A prosthetic foot's steel ankle pyramid can't stand directly on the carbon laminate below it. Design the seat between them. Positions in mm are from the ankle bolt's axis, x forward.

1. The pyramid stands on top with a flat face of 42 diameter. Its centring spigot is 15.9 in diameter and 2.5 long, with the M10 bolt inside.
2. Two 4 mm dowels at (-7.5, ±14.5) are held here and locate the parts above and below.
3. Two M5 screws come up at (0, ±16.5) and end 1 below the top face. They need thread here.
4. The laminate is 50 wide and 10.5 thick. The seat may sink 3.5 into it, or 8.5 between x = -14 and x = 6.
5. The bolt clamps with 22.5 kN. At proof load, 17 kN presses on the front rim of the pyramid's face.
6. Sweat and rain reach it. 2,000 a year.

Thread and dowels need depth, while the laminate can spare little. The seat is therefore a 3 mm flange with two lugs under it, 4.5 mm deeper, each running from a screw to its dowel. The screws get about 6 mm of thread; in the flange alone they would get 2.

The flange is a 53 mm disc, cut to 46.5 mm across flats to fit the laminate's width. I estimate 460 MPa in it at the pyramid's front rim at proof load. That calls for 7075-T6, which yields at about 500; common 6082 would yield at roughly half of that.

It is milled from flat bar in two set-ups, since the volume pays for no die, then tumbled and anodised to insulate it from the carbon. The dowel holes are reamed to 3.98 mm for a press fit, and a 16 mm bore takes the spigot. Elastic glue seals the seam round the seat, and two 4 mm holes let air and surplus out. Notches at front and rear lie on the foot's long axis.

The model, in CadQuery:

```python
"""Keel insert. Stands on its lugs, on z = 0."""

import math

import cadquery as cq

SCREW_D = 5
SCREW_Y = 16.5
SCREW_ROW = [(0, SCREW_Y), (0, -SCREW_Y)]
DOWEL_X, DOWEL_Y = -7.5, 14.5
DOWEL_PRESS = 3.98
DOWEL_ROW = [(DOWEL_X, DOWEL_Y), (DOWEL_X, -DOWEL_Y)]
EDGE_BREAK = 0.3
INSERT_D, INSERT_FLATS = 53, 46.5
INSERT_T, FLANGE_T = 7.5, 3                     # over the lugs, and the flange alone
LUG_W, LUG_FILLET, INSERT_LEAD = 10, 0.5, 0.5
LUGS = list(zip(SCREW_ROW, DOWEL_ROW))
NOTCH_W, NOTCH_DEPTH, NOTCH_X = 3, 1.5, 20      # at front and rear
VENT_R, VENT_ANGLE, VENT_D, VENT_SINK = 20.7, 30, 4, 6.5      # two holes that let air and glue out
PILOT_D = 16


def lug(screw, dowel, height):
    """Each lug runs from its side screw to its dowel."""
    dx, dy = screw[0] - dowel[0], screw[1] - dowel[1]
    return (
        cq.Workplane("XY")
        .center((screw[0] + dowel[0]) / 2, (screw[1] + dowel[1]) / 2)
        .slot2D(math.hypot(dx, dy) + LUG_W, LUG_W, math.degrees(math.atan2(dy, dx)))
        .extrude(height)
        .faces("<Z").edges().chamfer(INSERT_LEAD)
    )


under = INSERT_T - FLANGE_T
body = (
    cq.Workplane("XY", origin=(0, 0, under))
    .circle(INSERT_D / 2)
    .extrude(FLANGE_T)
    .intersect(cq.Workplane("XY").box(2 * INSERT_D, INSERT_FLATS, 4 * INSERT_T))
    .faces("<Z").edges().chamfer(INSERT_LEAD)
)
for screw, dowel in LUGS:
    body = body.union(lug(screw, dowel, under))

# the roots of the lugs, inside the flange's own edge
inside = INSERT_FLATS / 2 - 2 * INSERT_LEAD
body = body.edges(
    cq.selectors.BoxSelector(
        (-inside, -inside, under - 0.01), (inside, inside, under + 0.01), boundingbox=True
    )
).fillet(LUG_FILLET)

notch_mid = NOTCH_X + INSERT_D / 4
result = (
    body.faces(">Z").workplane(origin=(0, 0, INSERT_T))
    .pushPoints([(notch_mid, 0), (-notch_mid, 0)])
    .slot2D(INSERT_D / 2 + NOTCH_W, NOTCH_W)
    .cutBlind(-NOTCH_DEPTH)
    .pushPoints([(0, 0)])
    .cskHole(PILOT_D, PILOT_D + 2 * EDGE_BREAK, 90)
    .polarArray(VENT_R, VENT_ANGLE, 360, 2)
    .cskHole(VENT_D, VENT_SINK, 90)
    .pushPoints(SCREW_ROW)
    .hole(SCREW_D)
    .pushPoints(DOWEL_ROW)
    .cskHole(DOWEL_PRESS, DOWEL_PRESS + 2 * EDGE_BREAK, 90)
)
```
